The drive shaft of a 3 t lever hoist takes 125 N m from a screw brake and must hold 450 N m without breaking. From the face where the brake hub seats, it runs back through a turning sheave with a 26 mm bore, from 0.3 to 101.2 mm, and at 102 to 113 mm drives two opposite 24-tooth wheels at 3:1, on 48 mm centres, with module 3, 25 degrees and a shift of -0.3. Forward of that face come the 26.5 mm long hub and, at 34.5 to 45.8 mm, a change gear, both on a 22 mm three-start stub trapezoidal thread of 12 mm lead that clamps with 10.3 kN; then a stop cam at 48 to 58 mm with a twelve-point hole for a 14.4 mm hexagon, a washer, and an M14 x 1.5 castle nut with a 3.2 mm split pin. Yearly need: 6,000, greased, for outdoor use.

A 3:1 ratio to 24 teeth gives a pinion of 8. At 25 degrees it needs a shift of 1 - 4 × sin² 25° = 0.29 to escape undercut, so I use 0.3. Its tips measure 30.8 mm, more than the sheave's bore, so the shaft goes in from the gear side and everything ahead of the teeth stays under 26 mm.

Just ahead of the teeth the shaft necks down to 18 mm for 20 mm. That lies just below the tooth roots, so the hob can run out. This is the weakest section that carries the drive: 16 × 125 N m / (π × 18³ mm³) = 109 MPa, and 393 MPa at 450 N m. Where the neck's front end meets the 25.94 mm journal, a sharp corner would more than double this stress and could start a crack that drops the load. A 2 mm fillet there holds the peak to about 1.4 times this stress, and the hob still clears it.

The 25.94 mm journal has a 23 mm waist that holds grease. Its front face is the hub's seat and takes 10.3 kN on 165 mm², or 62 MPa. The relief beside it has 1.5 mm fillets.

The shaft is turned from 16MnCr5 bar, hobbed, carburised and ground. The nut's thread stays soft, so that it doesn't turn brittle.

The part in CadQuery (millimetres):

```python
"""Pinion shaft. z points forward; z = 0 lies 34.5 mm behind the face where the brake hub seats."""

import math
import cadquery as cq

TILT = 18
SHEAVE_AT = -38
SHAFT_D = 26
RACE_END = 34
MODULE, PRESSURE, BACKLASH, PINION, WHEEL = 3, 25, 0.12, (8, 0.3, 0.83), (24, -0.3, 1)
LOAD_GEAR_W = 32
WHEEL_W = 11
STAGE = WHEEL[0] / PINION[0]
RATIO = STAGE ** 2
HUB_Z = RACE_END + 0.5
LOAD_GEAR_Z = -RACE_END - 0.7
SHEAVE_END = LOAD_GEAR_Z - LOAD_GEAR_W
PINION_Z = SHEAVE_END - 0.3
WHEEL_Z = SHEAVE_END - 0.8
SEAT_Z = WHEEL_Z - WHEEL_W
BRAKE_THREAD, THREAD_CORE, THREAD_TIP, LEAD, STARTS = 22, 18.8, 1.6, 12, 3  # stub trapezoidal thread, 30 degrees
CAM_Z = 82.5
CAM_L = 10
CAM_HEX = 14.4
SHAFT_END, SPLIT_PIN_Z, SPLIT_PIN_AT = 108.5, 104, 60


def polar(r, degrees):
    return r * math.cos(math.radians(degrees)), r * math.sin(math.radians(degrees))


def tip_d(gear):
    count, shift, addendum = gear
    return MODULE * (count + 2 * (shift + addendum))


def teeth(gear, z, width, turn=0, backlash=BACKLASH):
    """An involute spur gear with a tooth on +x, turned by an angle."""
    count, shift, _ = gear
    pressure, pitch, tip = math.radians(PRESSURE), MODULE * count / 2, tip_d(gear) / 2
    base, root = pitch * math.cos(pressure), pitch + (shift - 1.25) * MODULE

    def involute(r):
        a = math.acos(min(base / r, 1))
        return math.tan(a) - a

    def half(r):
        thickness = MODULE * (math.pi / 2 + 2 * shift * math.tan(pressure)) - backlash
        return math.degrees(thickness / (2 * pitch) + involute(pitch) - involute(r))

    foot = root + (0.5 - shift / 4) * MODULE
    flank = [(root, half(foot) + math.degrees(0.35 * MODULE / root))]
    flank += [(r, half(r)) for r in (foot + (tip - foot) * k / 5 for k in range(6))]

    gear_outline = cq.Workplane("XY", origin=(0, 0, z)).moveTo(*polar(root, turn - flank[0][1]))
    for k in range(count):
        at = turn + 360 * k / count
        rise = [polar(r, at - a) for r, a in flank]
        fall = [polar(r, at + a) for r, a in reversed(flank)]
        gear_outline = (
            gear_outline
            .spline(rise[1:], includeCurrent=True)
            .threePointArc(polar(tip, at), fall[0])
            .spline(fall[1:], includeCurrent=True)
            .threePointArc(polar(root, at + 180 / count), polar(root, at + 360 / count - flank[0][1]))
        )
    return gear_outline.close().extrude(width)


NECK_D, NECK_R, RUN_OUT, RELIEF_D, RELIEF_R, THREAD_Z, SHAFT_JOURNAL, GREASE_D, GREASE_Z = 18, 2, 20, 18.5, 1.5, HUB_Z + 6, SHAFT_D - 0.06, 23, (-16, 4)

shaft_back = (
    cq.Workplane("XZ")
    .moveTo(0, PINION_Z)
    .lineTo(NECK_D / 2, PINION_Z)
    .lineTo(NECK_D / 2, PINION_Z + RUN_OUT - NECK_R)
    .tangentArcPoint((NECK_D / 2 + NECK_R, PINION_Z + RUN_OUT), relative=False)
    .lineTo(SHAFT_JOURNAL / 2, PINION_Z + RUN_OUT)
    .lineTo(SHAFT_JOURNAL / 2, GREASE_Z[0])
    .lineTo(GREASE_D / 2, GREASE_Z[0])
    .lineTo(GREASE_D / 2, GREASE_Z[1])
    .lineTo(SHAFT_JOURNAL / 2, GREASE_Z[1])
    .lineTo(SHAFT_JOURNAL / 2, HUB_Z)
    .lineTo(RELIEF_D / 2 + RELIEF_R, HUB_Z)
    .tangentArcPoint((RELIEF_D / 2, HUB_Z + RELIEF_R), relative=False)
    .lineTo(RELIEF_D / 2, HUB_Z + 3)
    .lineTo(0, HUB_Z + 3)
    .close()
    .revolve(360, (0, 0, 0), (0, 1, 0))
)

shaft_front = (
    cq.Workplane("XZ")
    .moveTo(0, HUB_Z + 3)
    .lineTo(RELIEF_D / 2, HUB_Z + 3)
    .lineTo(RELIEF_D / 2, THREAD_Z - RELIEF_R)
    .tangentArcPoint((RELIEF_D / 2 + RELIEF_R, THREAD_Z), relative=False)
    .lineTo(BRAKE_THREAD / 2, THREAD_Z)
    .lineTo(BRAKE_THREAD / 2, CAM_Z - 1.5)
    .lineTo(RELIEF_D / 2, CAM_Z)
    .lineTo(16.5 / 2, CAM_Z)
    .lineTo(16.5 / 2, CAM_Z + CAM_L - 0.5)
    .lineTo(11.7 / 2, CAM_Z + CAM_L - 0.5)
    .lineTo(11.7 / 2, CAM_Z + CAM_L + 2)
    .lineTo(14 / 2, CAM_Z + CAM_L + 2)
    .lineTo(14 / 2, SHAFT_END - 1)
    .lineTo(12 / 2, SHAFT_END)  # M14 x 1.5
    .lineTo(0, SHAFT_END)
    .close()
    .revolve(360, (0, 0, 0), (0, 1, 0))
)


def brake_grooves(start, end):
    """The grooves of the brake thread between two heights of the shaft, turn by turn."""
    root, depth, pitch = THREAD_CORE / 2, 2, LEAD / STARTS
    inner, outer = THREAD_TIP / 2, THREAD_TIP / 2 + depth * math.tan(math.radians(15))
    groove = (
        cq.Workplane("XZ")
        .polyline([(root, inner), (root + depth, outer), (root + depth, -outer), (root, -inner)])
        .close()
        .sweep(cq.Wire.makeHelix(LEAD, LEAD, root), isFrenet=True)
    )
    return [groove.translate((0, 0, pitch * k)) for k in range(int(start / pitch) - STARTS - 1, int(end / pitch) + 1)]


for groove in brake_grooves(THREAD_Z, CAM_Z):
    shaft_front = shaft_front.cut(groove)

pinion = teeth(PINION, SEAT_Z - 1, PINION_Z - (SEAT_Z - 1), TILT + RATIO * (SHEAVE_AT - TILT))

cam_flats = (
    cq.Workplane("XY", origin=(0, 0, CAM_Z))
    .circle(BRAKE_THREAD)
    .polygon(6, CAM_HEX / math.cos(math.radians(30)))
    .extrude(CAM_L)
)

split_pin_hole = (
    cq.Workplane(cq.Plane(origin=(0, 0, SPLIT_PIN_Z), normal=(*polar(1, SPLIT_PIN_AT), 0)))
    .circle(1.6)
    .extrude(SHAFT_D, both=True)
)

centre = cq.Workplane(obj=cq.Solid.makeCone(0, 1.5, 2.6, pnt=cq.Vector(0, 0, SHAFT_END - 2.6)))

result = (
    shaft_front
    .union(shaft_back)
    .union(pinion)
    .cut(cam_flats)
    .cut(split_pin_hole)
    .cut(centre)
)
```
